- Drives one rubber track of a 300 g indoor robot: 140 rpm, 0.015 N m steady, 0.045 N m peak.
- Datum: the axle, and the belt's middle plane; outboard is positive (mm).
- Belt: 14.5 wide, 2 thick, lugs at 9 pitch measured at mid-thickness. A lug is a round of radius 2.7, its centre 0.3 inside the belt's back. Lugs stand in two rows; the gap between is 2.2 at the belt, 3.1 at the tips.
- The other wheel's axle is 54 away; both carry the same half-turn of belt, which has 27 lugs.
- Motor shaft: 3 across, 2.5 over its flat, ending at +4.25. It must not take knocks or end thrust.
- Frame: round collar, 15.4 across, ending at −1.5. Inside it, two screw heads of 3.2, 9 apart, reach −2.85. Outside it, the corners of the motor's housing reach −4.15.
- Cover: socket 6 across, mouth at +5.75, floor at +8.75.
- Dry running, household dust. 40,000 a year.

The belt fixes the tooth count. Its 27 lugs less six on each straight run leave 15 round the two half-turns, so the wheel has 15 pockets and a pitch radius of 15 × 9 / 2π = 21.5 mm. A 2 mm flange between the two rows of pockets runs in the belt's gap with 0.1 mm each side and guides it.

The shaft may only turn the wheel. The D-shaped bore is a slip fit and runs right through, so nothing presses on the shaft's end. A skirt surrounds the frame's collar, and a 5.8 mm journal enters the cover's socket, each with 0.1 mm play. They are there to take the knocks, but with the motor screwed fast the shaft would meet a knock first, as its bore has only 0.05 mm play each side. A wider bore is no cure: the shaft's single flat needs the bore's far wall to back it. Without that, 0.015 N m would press the wheel on collar and socket with some 20 N, and their friction would jam it. So the motor gives way instead. The frame's designer is asked to leave it 0.15 mm play each way across the axle: a pocket of 12.3 × 10.3 mm, a pilot hole of 4.3 and screw holes of 1.9. The motor's screws stop a quarter turn, or 0.09 mm, short of tight, and thread lock holds them there. Their heads then reach −2.76, and the hub's chamfered end still passes between them. With the bore's 0.05 mm the shaft has 0.2 mm, twice the play of collar and socket, so these stop the wheel before the shaft is loaded. The belt's pull, some 3 N from its stretch and the drive, then rests on them as well: at a friction of 0.2 on the collar's radius of 7.7 mm, that adds up to 0.005 N m to the motor's steady 0.015. Collar and socket floor also hold the wheel endwise, with 0.2 mm at each side.

Acetal slides dry on the frame and cover. It is injection moulded: a 2.6 mm web and five ribs join hub and rim, and dished sides keep the sections thin. The mould parts in the middle of the flange.

CAD program (build123d, mm):

```python
"""Sprocket. Frame and cover hold it both ways along the axle, and after 0.1 across it. The motor's shaft turns it with 0.05 play, and the frame is to leave the motor 0.15 more, so that a sideways knock doesn't load the shaft."""

import functools
import math
from build123d import *

UP = (0, 0, 1)
DOWN = (0, 0, -1)
LEFT = (1, 0, 0)
DRAFT = 0.75
RIB, ROOT = 1.2, 0.6  # a rib's thickness, and the round in inside corners
PLAY = 0.1  # each side of a piece that is only located
LUG_PITCH = 9
TEETH = 15
BELT_X = 48.75
BELT_T = 2
LUG_R, LUG_SUNK, LUG_ROOT = 2.7, 0.3, 1.5  # a lug is a round whose centre lies this far inside the belt's back, and the blend at its root
WHEEL_R = TEETH * LUG_PITCH / (2 * math.pi) - BELT_T / 2
POCKET_PLAY = 0.2
FLANGE_T = 2
WHEEL_W, RIM_IN_R, WEB, HUB_D, SPOKES = 13, 16.6, 2.6, 6, 5
HUB_X, END_PLAY = (46.1, 54.3), 0.2
POD_COLLAR, SKIRT_X, JOURNAL_D = (15.4, 12.8), 45, 5.8  # the sprocket's bearings on frame and cover, meant to take knocks off the motor's shaft
COVER_X = (56.4, 59.5)
COVER_WALL = 2
SHAFT_D = 3
SHAFT_FLAT = 2.5


def tan(a):
    return math.tan(math.radians(a))


def pin(at, way, d, length, draft=DRAFT):
    """A round boss or hole, d across at its start, that narrows along its way (widens, if draft is negative)."""
    plane = Plane(at, z_dir=way)
    return Solid.make_cone(d / 2, d / 2 - length * tan(draft), length, plane) if draft else Solid.make_cylinder(d / 2, length, plane)


def pad(at, way, size, length, draft=DRAFT, corner=0):
    """The same with a rectangular section; size[0] lies along x."""
    with BuildPart() as block:
        with BuildSketch(Plane(at, x_dir=LEFT, z_dir=way)):
            RectangleRounded(*size, corner) if corner else Rectangle(*size)
        extrude(amount=length, taper=draft)
    return block.part.solid()


@functools.cache
def wheel():
    """Rim, web and hub that sprocket and idler share; z = 0 is the belt's middle, where a flange parts two rows of teeth."""
    half, lean = WHEEL_W / 2, WHEEL_W / 2 * tan(0.6)
    low, high = (x - BELT_X for x in HUB_X)
    with BuildPart() as blank:
        with BuildSketch(Plane.XY.offset(FLANGE_T / 2)) as teeth:
            Circle(WHEEL_R)
            with PolarLocations(WHEEL_R + LUG_SUNK, TEETH, 90):
                Circle(LUG_R + POCKET_PLAY, mode=Mode.SUBTRACT)
            fillet(teeth.vertices().filter_by(lambda v: abs(v.Y) > 0.01 and math.hypot(v.X, v.Y) > WHEEL_R - 0.01), LUG_ROOT - POCKET_PLAY)
        extrude(amount=half - FLANGE_T / 2)
        draft(blank.faces().filter_by(GeomType.CYLINDER), Plane.XY.offset(FLANGE_T / 2), 0.6)
        mirror(about=Plane.XY)
        Cylinder(WHEEL_R, FLANGE_T)
        with BuildSketch(Plane.XZ) as dishes:
            Polygon((HUB_D / 2, -WEB / 2), (RIM_IN_R, -WEB / 2), (RIM_IN_R + lean, -half), (0, -half), (0, low), (HUB_D / 2 - 0.5, low), (HUB_D / 2, low + 0.5), align=None)
            Polygon((HUB_D / 2, WEB / 2), (HUB_D / 2 - lean, high), (0, high), (0, half), (RIM_IN_R + lean, half), (RIM_IN_R, WEB / 2), align=None)
            fillet(dishes.vertices().filter_by(lambda v: abs(abs(v.Y) - WEB / 2) < 0.01), ROOT)
        revolve(axis=Axis.Z, mode=Mode.SUBTRACT)
        add([pad((0, (RIM_IN_R + HUB_D / 2) / 2, WEB / 2), UP, (RIB, RIM_IN_R - HUB_D / 2 + 0.8), 2.8).rotate(Axis.Z, k * 360 / SPOKES) for k in range(SPOKES)])
    return blank.part


low, high = (x - BELT_X for x in HUB_X)
end, skirt, bore = COVER_X[1] - COVER_WALL - END_PLAY - BELT_X, BELT_X - WEB / 2 - SKIRT_X, POD_COLLAR[0] + 2 * PLAY
with BuildPart() as sprocket:
    add(wheel())
    add(pin((0, 0, high), UP, JOURNAL_D, end - high, 0.55))
    chamfer(sprocket.edges().sort_by(Axis.Z)[-1], 0.4)
    add(pin((0, 0, -WEB / 2), DOWN, bore + 2.8, skirt) - [pin((0, 0, -WEB / 2), DOWN, bore, skirt, -0.55), pin((0, 0, SKIRT_X - BELT_X), UP, bore + 0.7, 0.5, 45)])
    with BuildSketch(Plane.XY.offset(low)):  # the D bore is a slip fit and runs right through, so that no push reaches the shaft's end
        Circle(SHAFT_D / 2 + PLAY / 2)
        with Locations((0, SHAFT_FLAT - SHAFT_D / 2 + PLAY / 2)):
            Rectangle(SHAFT_D, SHAFT_D, align=(Align.CENTER, Align.MIN), mode=Mode.SUBTRACT)
    extrude(amount=end - low, mode=Mode.SUBTRACT)
    add([pin((0, 0, low), UP, SHAFT_D + 0.6, 0.8, 45), pin((0, 0, high), UP, SHAFT_D + 2 * PLAY, end - high, -0.55)], mode=Mode.SUBTRACT)

result = sprocket.part
```
